Design the rear housing of an oil-filled underwater servo. It holds the motor and closes the gear. Measure from the gear ring's rear face.

- Gear housing: a 110.03 bore reaches to 8, with an O-ring at 2 to 4. Twelve M5 screws on a 100 circle clamp the joint; their heads are 8.5 across, and each has an O-ring under it that seals its hole.
- The gear's flexing cup, 81 across, ends at 0 and must run free.
- Front rotor bearing: 42 outside, 5 to 12.
- Stator: steel stack 69 across, 20 to 50; windings 62 across, 15 to 55.
- Rear bearing plate: 76.08 across, 59 to 69, kept in by a DIN 472 ring for a 76 bore.
- End cap: 76.1 spigot with O-ring, 117 to 127; outside 90, four M4 on an 83 circle.

Motor torque is 2.2 Nm, and a spring loads the bearings with 120 N. Oil stands 0.3 bar above the sea outside. Yearly need: 12.

Everything here is round and must share one axis, so it is turned from 6061 bar. Aluminium carries the motor's heat to the sea, and hard anodising protects it there. With oil inside there is no depth load to size the wall.

The bores grow toward the cap: 38, 42.03, 65, 69.06, 76 and 76.2. Bearing seat, stator bore and plate seat can therefore be cut from one end in one set-up, and the parts go in from there. The stack lands on the 2 mm step from 65 to 69.06 and is bonded. Beyond its seat the bore opens to 76.2, so the plate slides freely until its last 10 mm.

At the gear end a recess of 86 x 2 mm clears the cup's rim. The flange is 110 across and 10 thick. Behind it the body drops to 90, which leaves each M5 head 50 - 4.25 - 45 = 0.75 mm. The wall round the cap's bore is 6.9 mm, just enough for M4 threads.

The part in FreeCAD (millimetres):

```python
"""Motor housing. The gear ring's rear face lies at z = 84, and z points toward the end cap."""

import math
import FreeCAD as App
import Part
from FreeCAD import Vector

SLIP = 0.03
GLUE = 0.06
MOTOR_D = 90
CHAMBER_D = 76
MOTOR_Z = 84
SPLINE_D = 110
SPLINE_BOLTS = 100
RIM_CLEARANCE = 2  # ahead of the flexspline's open rim
FRONT_BEARING_Z = 89
STATOR_Z = 99
STATOR_D = 69
END_TURNS = 5
PLATE_Z = 143
BRAKE_Z = 153
MOTOR_END = 211
CAP_BOLTS = 83
PITCH = {3: 0.5, 4: 0.7, 5: 0.8, 6: 1, 8: 1.25, 10: 1.5, 12: 1.75, 16: 2, 30: 3.5}
CLEARANCE = {3: 3.4, 4: 4.5, 5: 5.5, 6: 6.6, 8: 9, 10: 11, 12: 13.5, 16: 17.5, 30: 33}


def circle(d, count, z=0, start=0):
    """Places evenly spaced on a circle about z."""
    angles = [math.radians(start + 360 * k / count) for k in range(count)]
    return [Vector(d / 2 * math.cos(a), d / 2 * math.sin(a), z) for a in angles]


def drilled(body, places, d, depth):
    """A hole from each place down along z."""
    return body.cut([Part.makeCylinder(d / 2, depth, at - Vector(0, 0, depth)) for at in places])


def tapped(body, places, m, reach):
    """A blind thread for a screw that goes in by reach."""
    thread = math.ceil(reach + 1.5 * PITCH[m])
    body = drilled(body, places, m, thread)
    return drilled(body, places, m - PITCH[m], math.ceil(thread + 1.6 * PITCH[m]))


def steps(start, *diameters):
    """The corners (diameter, z) of a stepped round, from its diameters and where each ends."""
    corners = []
    for d, end in diameters:
        corners += [(d, start), (d, end)]
        start = end
    return corners


def turned(outside, inside, edge=0.5):
    """A body of revolution about z; its square outer edges and bore mouths get a lead-in chamfer."""
    corners = [Vector(d / 2, 0, z) for d, z in (*outside, *reversed(inside))]
    outline = []
    for before, corner, after in zip([corners[-1], *corners], corners, [*corners[1:], corners[0]]):
        a, b = before - corner, after - corner
        square = a.cross(b).y > 0.99 * a.Length * b.Length
        if square and min(a.Length, b.Length) > 2.2 * edge:
            a.normalize()
            b.normalize()
            outline += [corner + a * edge, corner + b * edge]
        else:
            outline.append(corner)
    section = Part.Face(Part.makePolygon(outline + [outline[0]]))
    return section.revolve(Vector(0, 0, 0), Vector(0, 0, 1), 360)


SPLINE_PLACES = circle(SPLINE_BOLTS, 12, z=MOTOR_Z + 10, start=15)
CAP_PLACES = circle(CAP_BOLTS, 4, z=MOTOR_END, start=45)

part = turned(steps(MOTOR_Z, (SPLINE_D, MOTOR_Z + 10), (MOTOR_D, MOTOR_END)),
              steps(MOTOR_Z, (86, MOTOR_Z + RIM_CLEARANCE), (38, FRONT_BEARING_Z), (42 + SLIP, FRONT_BEARING_Z + 7), (STATOR_D - 4, STATOR_Z + END_TURNS), (STATOR_D + GLUE, PLATE_Z),
                    (CHAMBER_D, BRAKE_Z + 1), (CHAMBER_D + 0.2, MOTOR_END)))
part = part.cut(Part.makeCylinder(79 / 2, 2.65, Vector(0, 0, BRAKE_Z)))  # DIN 472, 76
part = drilled(part, SPLINE_PLACES, CLEARANCE[5], 10)
part = tapped(part, CAP_PLACES, 4, 6)

result = part
Part.show(result)
```
